- Holds one hanging 50 mL reagent tube under a shelf, seals it, and leads gas in and liquid out.
- Datum, mm: the tube's axis; z up from the shelf's underside.
- Shelf: 2 thick, hole Ø40.3 with six inward tabs, 3.9 wide, their tips at radius 19.35.
- Tube: thread 33 × 3, from 5 to 14.5 below its rim; mouth Ø29.5 to 30.2; rim at z = 26 when tight.
- Dip tube: M4 hub on the axis, 8 long, its shoulder at z = 25.2.
- Two 1.6 mm lines with 1/4-28 flat-bottom fittings, nuts Ø8, leave toward the rear.
- Room: sockets stand every 51 along the shelf; a circuit board lies 23.4 ahead of the axis.
- Gas at up to 125 kPa pushes the tube off with 90 N; a hand tightens it with 1 N m.
- DMF and piperidine, room temperature.
- 8,100 a year.

At 8,100 a year a mould pays. PP withstands the solvents. The two large threads are cut and the ports tapped afterwards, so the mould needs no unscrewing cores.

- **Holding.** A 44 mm flange bears under the shelf, and a 40 × 1.5 outside thread takes a nut above it. Six keyways fit the shelf's tabs and take the 1 N m.
- **Walls.** The outside thread ends at z = 11 and the tube's thread begins at 11.5. They never share a wall, which stays about 2 mm thick.
- **Seal.** A skirt enters the tube's mouth and carries a 25 × 2 O-ring. The rim closes the gap to 1.6 mm, which squeezes the ring 20%. An 18° cone with a 24.7 mm tip leads the ring on.
- **Ports.** Both lie on one flat at the rear, 9 mm apart, which leaves 1 mm between the nuts. One 1 mm passage leads to the dip tube, the other to the space above the liquid.

The part in build123d (millimetres):

```python
"""Tube socket."""

import math
from functools import cache
from build123d import *

UP = (0, 0, 1)
RIGHT = (1, 0, 0)
BACK = (0, 1, 0)
STANDING = (Align.CENTER, Align.CENTER, Align.MIN)
SHEET = 2
PORT_D = 6.35
PORT_CORE = 5.45
PORT_THREAD = 5.6
PORT_DEPTH = 7
FINE_PASSAGE = 1
GAS_OFFSET = 9
TUBE_THREAD = (33, 3)
TUBE_SPAN = (11.5, 21)
SOCKET_THREAD = (40, 1.5)
SOCKET_SEAT = 27.6
SOCKET_HEAD_D = 34
SOCKET_FLAT = 10
SOCKET_PORT_Z = 34
SOCKET_SPAN, SOCKET_ROOF, SOCKET_BOSS, SOCKET_DRAFT = (2.4, 11), 29.6, 9.6, 1
KEYWAYS = 6
KEYWAY_R = 19.1
KEYWAY_W = 4.4
SPIGOT_Z = 25.2
SPIGOT_BOSS = 8.4
HUB_TAP = 9.2
RISER_D = 3.3
SOCKET_CORE = 30.4
SKIRT = (22.6, 25.7)
SKIRT_Z, SKIRT_LEAD, SKIRT_LEAD_ANGLE, SKIRT_EDGE = 24.6, 1.5, 18, 0.3  # lead-in of ISO 3601-2; its tip is narrower than the O-ring's bore
SOCKET_OUT = [(44, -2), (43.9, 0), (SOCKET_THREAD[0], 0), (39.75, SOCKET_SPAN[1]), (37.6, SOCKET_SPAN[1] + 1), (37, SOCKET_ROOF)]
SOCKET_IN = [(34.6, -2), (33.9, -1.5), (33.5, TUBE_SPAN[0]), (TUBE_THREAD[0], TUBE_SPAN[0]), (TUBE_THREAD[0], 22.2), (SOCKET_CORE, 22.2), (SOCKET_CORE - 0.1, SOCKET_SEAT)]


def on(point, axis=UP, across=None):
    """A place whose own z points along axis."""
    return Plane(origin=point, z_dir=axis, x_dir=across or (BACK if axis[0] else RIGHT)).location


def half_section(outside, inside=()):
    """The sketch that a round piece is revolved from; an end that inside doesn't reach is shut."""
    (_, low), (_, high) = outside[0], outside[-1]
    if not inside:
        points = [(0, low), *outside, (0, high)]
    else:
        top = [(0, high), (0, inside[-1][1])] if inside[-1][1] < high else []
        bottom = [(0, inside[0][1]), (0, low)] if inside[0][1] > low else []
        points = [*outside, *top, *inside[::-1], *bottom]
    with BuildSketch(Plane.XZ) as section:
        Polygon(*[(d / 2, z) for d, z in points], align=None)
    return section.sketch


def turned(outside, inside=()):
    with BuildPart() as piece:
        revolve(half_section(outside, inside))
    return piece.part


def holes(plane, points, diameter, depth=SHEET):
    """Round holes that go down from plane."""
    with BuildPart() as tool:
        with BuildSketch(plane):
            with Locations(*points):
                Circle(diameter / 2)
        extrude(amount=-depth)
    return tool.part


def port(passage, depth, extra=0):
    """A 1/4-28 port that goes down from the origin, and the passage in its floor; extra makes it deeper than the standard one."""
    floor, run_out = -PORT_DEPTH - extra, -PORT_THREAD - extra
    return turned([(passage, -depth), (passage, floor), (PORT_CORE, floor), (PORT_CORE, run_out), (PORT_D, run_out), (PORT_D, 0)])


def level(z):
    return Plane.XY.offset(z)


SOCKET_PORTS = [on((x, SOCKET_FLAT, SOCKET_PORT_Z), BACK) for x in (0, GAS_OFFSET)]
SOCKET_RISERS, RISER_TOP = [(0, 0), (GAS_OFFSET, 0)], SOCKET_PORT_Z + 1.5


def socket_ports():
    """Liquid leaves by the middle port, gas comes in beside it; both face the rear."""
    return [place * port(FINE_PASSAGE, SOCKET_FLAT) for place in SOCKET_PORTS]


def socket_pins():
    """The tapered risers; the middle one is tapped for the dip tube."""
    return [Location(at) * turned([(RISER_D + 0.1, z), (RISER_D - 0.05, RISER_TOP)]) for at, z in zip(SOCKET_RISERS, (SPIGOT_Z, SOCKET_SEAT))]


def socket_spigot():
    return turned([(SPIGOT_BOSS - 0.2, SPIGOT_Z), (SPIGOT_BOSS, SOCKET_SEAT)])


def socket_skirt():
    """The inner wall of the O-ring's groove; it enters the tube's mouth, and a cone with rounded edges leads the ring on."""
    crest = SKIRT[1] - 0.05
    tip = crest - 2 * SKIRT_LEAD * math.tan(math.radians(SKIRT_LEAD_ANGLE))
    outside, inside = [(tip, SKIRT_Z), (crest, SKIRT_Z + SKIRT_LEAD), (SKIRT[1], SOCKET_SEAT)], [(SKIRT[0], SOCKET_SEAT), (SKIRT[0] + 0.1, SKIRT_Z)]
    with BuildPart() as skirt:
        with BuildSketch(Plane.XZ) as section:
            Polygon(*[(d / 2, z) for d, z in outside + inside], align=None)
            fillet(section.vertices().sort_by(Axis.X)[2:4], SKIRT_EDGE)
        revolve()
    return skirt.part


@cache
def socket_outside():
    with BuildPart() as solid:
        revolve(half_section(SOCKET_OUT))
        with BuildSketch(level(SOCKET_ROOF)):
            with Locations((GAS_OFFSET / 2, SOCKET_FLAT + 1)):
                RectangleRounded(GAS_OFFSET + SOCKET_BOSS, SOCKET_FLAT - 0.6, 2, align=(Align.CENTER, Align.MAX))
        extrude(amount=SOCKET_PORT_Z + SOCKET_BOSS / 2 - SOCKET_ROOF, taper=SOCKET_DRAFT)
        for at, d in zip(SOCKET_RISERS, (SPIGOT_BOSS, 7)):
            with Locations((*at, SOCKET_ROOF)):
                Cone(d / 2, d / 2 - 0.2, RISER_TOP + 2 - SOCKET_ROOF, align=STANDING)
        with BuildSketch():
            with PolarLocations(KEYWAY_R, KEYWAYS, 90):
                Rectangle(2, KEYWAY_W, align=(Align.MIN, Align.CENTER))
        extrude(amount=SOCKET_SPAN[1] + 1, taper=-0.7, mode=Mode.SUBTRACT)
        with Locations((0, SOCKET_FLAT, SOCKET_ROOF)):
            Box(SOCKET_HEAD_D, 2, SOCKET_BOSS, align=(Align.CENTER, Align.MIN, Align.MIN), mode=Mode.SUBTRACT)
    return solid.part


@cache
def make_tube_socket():
    """Moulded; its threads are cut afterwards."""
    with BuildPart() as socket:
        add(socket_outside())
        revolve(half_section(SOCKET_IN), mode=Mode.SUBTRACT)
        add([socket_spigot(), socket_skirt()])
        add([*socket_pins(), *socket_ports(), holes(level(SPIGOT_Z + HUB_TAP), [(0, 0)], 4, HUB_TAP)], mode=Mode.SUBTRACT)
    return socket.part


result = make_tube_socket()
```
